This block lifts a valve gate's stem, then rocks it shut about two pivot rollers. Sizes are from the middle of the pivot axis.

- Rollers, 26 mm, three a side: pivot; follower 118 mm below; return roller 26.5 mm behind the follower. Each is 12 mm wide, 0.6 mm off the flank, on a 10 × 23 mm stud, which screws into the carrier by an M10 × 1 thread on its last 12 mm.
- Stem foot, 72 mm round, seated 54 mm below: dowels at ±24 mm across; M10 × 60 screws from below at ±9 across, ±25 deep, 12 mm into the foot. A 76 mm bellows rises from it.
- Four 24 mm springs push up from below at ±27, ±13.
- Acetal pads, 8 mm, 5 mm deep, guide the flanks.

Room: 128 mm wide, 100 deep, from 13 above to 143 below. The pivots share 12.1 kN, the followers 6.9 kN, for a million cycles. Make 500 a year.

The bellows stands exactly where a pivot shaft would cross, so the carrier is an H. Two arms, 23 mm thick, reach up beside the bellows with 2 mm to spare on each side, and two short legs hold the cam rollers. The arms end 12 mm above the pivot, 1 mm inside the room.

Each pivot roller bears 6.05 kN, 18.1 mm from the middle of its stud's hole. Over 10 × 23 mm that is 26 MPa, plus 124 MPa from the offset: 150 MPa at the hole's mouth. 7075-T6 yields at about three times that. The holes run right through the arm, so the whole stud is supported. The inner 12 mm of every stud hole is tapped M10 × 1 to hold the stud; the program draws it plain, at 10 mm.

The bridge is 48 mm thick under the foot, which leaves 12 mm of each M10 × 60 screw for the stem. The foot sits 12 mm deep in a 73 mm bore with 0.5 mm of play all round, so the dowels alone set the gate square. Pockets 4 mm deep keep the springs in place.

It is milled from solid, with R10 corners in both forks for the cutter, and anodised.

CAD program (build123d, mm):

```python
"""Carrier. An H: its arms carry the pivot rollers beside the bellows, its legs the cam rollers."""

from build123d import *

CLEARANCE = {3: 3.4, 5: 5.5, 6: 6.6, 8: 9, 10: 11}
DOWEL_PRESS = 5.97
DOWEL_HOLE = 12
BOX_H = 302
PIVOT_Z, TAIL = 210, 118
FOOT_D = 72
FOOT_T = 24
STEM_SCREWS, STEM_DOWELS = [(x, y) for x in (-9, 9) for y in (-25, 25)], [(-24, 0), (24, 0)]  # the dowels square the gate to its seat
BELLOWS_L = 110
NECK_H = 12
BELLOWS_Z = BOX_H - NECK_H - BELLOWS_L
STEM_Z = BELLOWS_Z - FOOT_T
CARRIER_W, CARRIER_D, CARRIER_END, FORK_W, FORK_R, FOOT_SEAT_D = 126, 80, 12, 80, 10, FOOT_D + 1
BRIDGE_TOP, BRIDGE_BOTTOM, FOOT_SEAT = -42, -102, STEM_Z - PIVOT_Z  # from the pivot
ROLLER_D = 26
STUD_D = 10
PAD_D = 8
PAD_IN = 5
RETURN_Y = ROLLER_D + 0.5
ROLLERS, PADS = [(0, 0), (0, -TAIL), (RETURN_Y, -TAIL)], [(-17.5, -TAIL), (-21, 0), (21, 0)]  # rollers: pivot, follower, return
SPRING_SEAT_D = 25
SPRING_SEAT = 4
SPRINGS = [(x, y) for x in (-27, 27) for y in (-13, 13)]
DOWN = (Align.CENTER, Align.CENTER, Align.MAX)


def on(plane, level, points, side=1):
    """Places on a face parallel to plane, with z out of the metal: along the plane's normal, or against it."""
    return [plane.offset(level).location * Pos(u, v) * Rot(90 - 90 * side, 0, 0) for u, v in points]


def sink(places, d, depth):
    with Locations(*places):
        Cylinder(d / 2, depth, align=DOWN, mode=Mode.SUBTRACT)


def ream(places, d, depth):
    sink(places, d, depth)
    sink(places, round(d - 0.2, 1), depth + 1)


with BuildPart() as carrier:
    with BuildSketch(Plane.XZ):
        with Locations((0, -TAIL / 2)):
            Rectangle(CARRIER_W, TAIL + 2 * CARRIER_END)
        with Locations((0, BRIDGE_TOP + TAIL / 2), (0, BRIDGE_BOTTOM - TAIL / 2)):
            RectangleRounded(FORK_W, TAIL, FORK_R, mode=Mode.SUBTRACT)
    extrude(amount=CARRIER_D / 2, both=True)
    sink([(0, 0, 0)], FOOT_SEAT_D, -FOOT_SEAT)
    ream(on(Plane.XY, FOOT_SEAT, STEM_DOWELS), DOWEL_PRESS, DOWEL_HOLE)
    sink(on(Plane.XY, BRIDGE_TOP, STEM_SCREWS), CLEARANCE[10], TAIL)
    sink(on(Plane.XY, BRIDGE_BOTTOM + SPRING_SEAT, SPRINGS), SPRING_SEAT_D, TAIL)
    for side in (-1, 1):
        sink(on(Plane.YZ, side * CARRIER_W / 2, ROLLERS, side), STUD_D, (CARRIER_W - FORK_W) / 2)
        sink(on(Plane.YZ, side * CARRIER_W / 2, PADS, side), PAD_D, PAD_IN)

result = carrier.part
```
